- What it does: covers the bearing bolts at the rear end of a turning bale table and carries the rear edge of a lift-off chain cover.
- Datum: the rear edge of the table's end member, and its flat top.
- Fixing points in that top: four M5 threads, 14 mm in from the edge, at 135 and 430 mm to each side of the middle.
- Bolt heads behind the drum bearings come to 27 mm from the edge. Nothing may touch them. They are M12, 60 mm above the datum; the outermost stand 465.5 mm to each side of the middle, and up to 477.5 mm as the drum chains are taken up.
- The socket of the rear wheel's post, 50 mm wide, stands against the member's edge at the middle and rises 172 mm above the datum.
- The chain cover's sheet rests 160 mm above the datum. It has three 5.5 mm holes for 4.8 mm tapping screws, 38 mm in from the edge, at the middle and 440 mm to each side. Its own back wall hangs 54 mm in.
- The table turns at 20 rpm in rain and loose crop; people may bump the guard.
- 300 a year.

The guard has to stand on one line of screws and offer a ledge for another, with the bolt heads in between. A Z section does all of that in one sheet: foot outward, wall up, ledge inward. It is 2 mm S235, laser cut, folded and painted.

The wall stands 22 to 24 mm from the edge, 3 mm clear of the bolt heads. The foot runs out to 2 mm from the member's edge, so its screws are reached from behind. Its 6.6 mm holes give the M5 screws play for weld tolerance in the member. At the edge itself the foot would meet the wheel post's socket with no gap for paint or tolerance; the holes' play can take 0.8 of the 2 mm.

The ledge is 160 mm up and has three 3.8 mm holes, in which the tapping screws cut their own thread. It ends 5 mm short of the cover's back wall, so the cover drops on without catching.

At the foot the guard is 900 mm wide, from 45 to 75 mm up 990 mm, and at the top 960 mm. The sloped ends bring the ledge past its outer screws.

The widest part covers the outer bearing bolts. Ends that slope straight from foot to ledge would leave them mostly bare: 60 mm up, the wall would end 461 mm from the middle, while the bolt heads reach 476 mm, and 488 mm with the chains fully taken up. So the wall reaches 495 mm to each side there, 7 mm past the heads at their outermost.

The part in FreeCAD (millimetres):

```python
"""Chain guard.

The origin lies on the end member's flat top, in the middle of the wall's thickness,
23 mm in from the member's rear edge; +x points inward, +z up.
The places in the constants count from the foot of the table's spindle.
"""

import FreeCAD as App
import Part
from FreeCAD import Vector

SIDES = (-1, 1)  # right, left; rear, front
GUARD = 2
M6_HOLE = 6.6
TABLE_END = 818
END_TOP = 218
CHAIN_GUARD_X, CHAIN_GUARD_TOP, CHAIN_GUARD_HALF = -795, 378, 480
WALL_HALF, WALL_BAND = 495, (263, 293)  # covers the outer bearing bolts, also with the drum chains taken up
SOCKET_GAP = 2  # from the foot to the wheel post's socket
LID_FACE = -762
FOOT_SCREW_X, FOOT_SCREWS_Y, TOP_SCREW_X, TOP_SCREWS_Y = -804, (-430, -135, 135, 430), -780, (-440, 0, 440)

t, h = GUARD, CHAIN_GUARD_TOP - END_TOP
foot_end = SOCKET_GAP - TABLE_END - CHAIN_GUARD_X
top_end = LID_FACE - 3.5 * t - CHAIN_GUARD_X


def prism(points, direction):
    """Extrudes the closed polygon through the points."""
    return Part.Face(Part.makePolygon(points + points[:1])).extrude(direction)


def bends(shape, *corners):
    """Selects the long edges through the corners of the section, given in x, z."""
    return [
        min(shape.Edges, key=lambda e: e.CenterOfMass.distanceToPoint(Vector(x, 0, z)))
        for x, z in corners
    ]


# Sheet along y, bent at a radius of 1.5 t along its middle line
section = [
    (foot_end, 0), (t / 2, 0), (t / 2, h - t), (top_end, h - t),
    (top_end, h), (-t / 2, h), (-t / 2, t), (foot_end, t),
]
half = WALL_HALF + t  # the trim cuts it to length
guard = prism([Vector(x, -half, z) for x, z in section], Vector(0, 2 * half, 0))
guard = guard.makeFillet(t, bends(guard, (-t / 2, t), (t / 2, h - t)))
guard = guard.makeFillet(2 * t, bends(guard, (t / 2, 0), (-t / 2, h)))

# trim is cut through x from both ends
low, high = [z - END_TOP for z in WALL_BAND]
trim = [
    (450, -1), (450, 2 * t), (WALL_HALF, low), (WALL_HALF, high),
    (CHAIN_GUARD_HALF, h - 2 * t), (CHAIN_GUARD_HALF, h + 1),
    (WALL_HALF + 2 * t, h + 1), (WALL_HALF + 2 * t, -1),
]
for s in SIDES:
    guard = guard.cut(prism(
        [Vector(-CHAIN_GUARD_HALF, s * y, z) for y, z in trim],
        Vector(2 * CHAIN_GUARD_HALF, 0, 0),
    ))

foot_holes = [
    Part.makeCylinder(M6_HOLE / 2, t, Vector(FOOT_SCREW_X - CHAIN_GUARD_X, y, 0))
    for y in FOOT_SCREWS_Y
]
top_holes = [
    Part.makeCylinder(3.8 / 2, t, Vector(TOP_SCREW_X - CHAIN_GUARD_X, y, h - t))
    for y in TOP_SCREWS_Y
]

result = guard.cut(foot_holes + top_holes)
Part.show(result)
```
